- Carries three live terminals in a gauge's earthed metal cable box. Datum: the box's mounting face, on the centre of its 45 mm pocket.
- Terminals, embedded: brass hexagon 5.5 mm across flats and 8.5 mm long, waisted; a 3.5 mm post, 6.5 mm long, is soldered from behind.
- Each takes an M3 ring lug under a 7 mm washer; the screw stack is 4.5 mm high.
- Two M3 fixing screws, heads 5.6 mm, 17 mm above centre and 14 mm apart, in 7 mm bosses that rise from the pocket to the mounting face and carry the block.
- Earth screw 12 mm below centre and 8 mm to one side, needing finger room. The cable enters from below.
- Cover: 45 mm bore.
- 220 V, 2,000 V test, 4 kV impulse: 3 mm clearance, 4 mm creepage.
- 3,000 a year.

Soldering heats the posts after moulding, so the block is a thermoset, bakelite, pressed round the terminals. Hexagon and waist lock them against turning and pulling.

A 43 mm round base, 3 mm thick, clears the cover's bore by 1 mm. It is cut straight 5 mm below centre, leaving 7 mm to the earth screw's axis for a finger.

The terminals stand 9.5 mm apart in bays 7.5 mm wide, which just pass the washer and stop a lug from turning. The bays open downward, toward the cable. Their 2 mm walls rise 7 mm above the base, 2 mm past the screw heads, and lengthen the surface path between neighbours. The nearest fixing screw's head is about 4.5 mm from a live washer, with a wall between.

Behind, a keel 11 mm wide and 6.5 mm deep covers the hexagons, so only the solder posts stand out.

CAD program (FreeCAD, mm):

```python
"""Terminal block."""

import math
import FreeCAD as App
import Part
from FreeCAD import Vector

CLEAR = {3: 3.4, 4: 4.5}
BLOCK_SCREW_AT = (7, 17)
BLOCK_D, BLOCK_T, BLOCK_FLAT, RIB_T, RIB_H, KEEL_W, KEEL_H = 43, 3, 5, 2, 7, 11, 6.5
TERMINAL_PITCH, TERMINAL_Y, TERMINAL_Z = 9.5, 6.5, BLOCK_T + 0.5
TERMINAL_AF = 5.5
TERMINAL_L = 8.5
WAIST_D = 4.6
WAIST_AT = 5
WAIST_W = 1.5
POST_D = 3.5
POST_L = 6.5
BLOCK_SCREWS = [(side * BLOCK_SCREW_AT[0], BLOCK_SCREW_AT[1]) for side in (1, -1)]
TERMINALS = [(k * TERMINAL_PITCH, TERMINAL_Y) for k in (-1, 0, 1)]


def outline(arcs, z, grow=0):
    """Closed wire through counter-clockwise arcs (x, y, radius, start, end), joined by straight lines."""
    curves = []
    for x, y, radius, start, end in arcs:
        r = radius + grow
        angles = [math.radians(a) for a in (start, (start + end) / 2, end)]
        curves.append([Vector(x + r * math.cos(a), y + r * math.sin(a), z) for a in angles])
    edges = []
    for points, following in zip(curves, curves[1:] + curves[:1]):
        edges.append(Part.Arc(*points).toShape())
        if points[2].distanceToPoint(following[0]) > 1e-6:
            edges.append(Part.makeLine(points[2], following[0]))
    return Part.Wire(edges)


def tapered(arcs, z, height, taper):
    """Solid from z to z + height, narrowing by the taper angle on every side."""
    grow = -abs(height) * math.tan(math.radians(taper))
    return Part.makeLoft([outline(arcs, z), outline(arcs, z + height, grow)], True, True)


def rounded_rectangle(x0, x1, y0, y1, r):
    return [
        (x1 - r, y1 - r, r, 0, 90),
        (x0 + r, y1 - r, r, 90, 180),
        (x0 + r, y0 + r, r, 180, 270),
        (x1 - r, y0 + r, r, 270, 360),
    ]


def ring(outside, inside, thickness):
    return Part.makeCylinder(outside / 2, thickness).cut(Part.makeCylinder(inside / 2, thickness))


def block_moulding():
    """Three walled bays lead the lugs toward the gland and part them from each other and from earthed metal."""
    bay = TERMINAL_PITCH - RIB_T

    corner_r = 2
    corner_y = corner_r - BLOCK_FLAT  # room for the cable, and for a finger at the earth screw
    corner_x = math.sqrt((BLOCK_D / 2 - corner_r) ** 2 - corner_y ** 2)
    a = math.degrees(math.atan2(corner_y, corner_x))
    base = tapered([
        (0, 0, BLOCK_D / 2, a, 180 - a),
        (-corner_x, corner_y, corner_r, 180 - a, 270),
        (corner_x, corner_y, corner_r, 270, 360 + a),
    ], 0, BLOCK_T, 1)

    half_w = (3 * TERMINAL_PITCH + RIB_T) / 2
    walls = tapered(
        rounded_rectangle(-half_w, half_w, 0.5 - BLOCK_FLAT, TERMINAL_Y + bay / 2 + RIB_T, 1),
        BLOCK_T, RIB_H, 1)
    for x, y in TERMINALS:
        top = y + bay / 2
        walls = walls.cut(tapered(
            rounded_rectangle(x - bay / 2, x + bay / 2, top - BLOCK_D / 2, top, 1),
            BLOCK_T, RIB_H, -1))

    keel = tapered([
        (TERMINAL_PITCH, TERMINAL_Y, KEEL_W / 2, -90, 90),
        (-TERMINAL_PITCH, TERMINAL_Y, KEEL_W / 2, 90, 270),
    ], 0, -KEEL_H, 1)

    block = base.multiFuse([walls, keel]).removeSplitter()
    for x, y in BLOCK_SCREWS:
        block = block.cut(Part.makeCylinder(CLEAR[3] / 2, BLOCK_T + 2, Vector(x, y, -1)))
    return block


def terminal_blank():
    """The lug's seat lies on z = 0; hexagon and waist key it into the block, and a solder post stands out behind."""
    r = TERMINAL_AF / 2 / math.cos(math.radians(30))
    corners = [Vector(r * math.cos(math.radians(60 * i)), r * math.sin(math.radians(60 * i)), 0) for i in range(6)]
    hexagon = Part.Face(Part.makePolygon(corners + corners[:1]))
    blank = hexagon.extrude(Vector(0, 0, -TERMINAL_L))
    blank = blank.cut(ring(2 * TERMINAL_AF, WAIST_D, WAIST_W).translated(Vector(0, 0, -WAIST_AT - WAIST_W)))
    post = Part.makeCylinder(POST_D / 2, TERMINAL_L + POST_L, Vector(0, 0, -TERMINAL_L - POST_L))
    return blank.fuse(post).removeSplitter()


part = block_moulding()
blank = terminal_blank()
for x, y in TERMINALS:
    part = part.cut(blank.translated(Vector(x, y, TERMINAL_Z)))

result = part.removeSplitter()
Part.show(result)
```
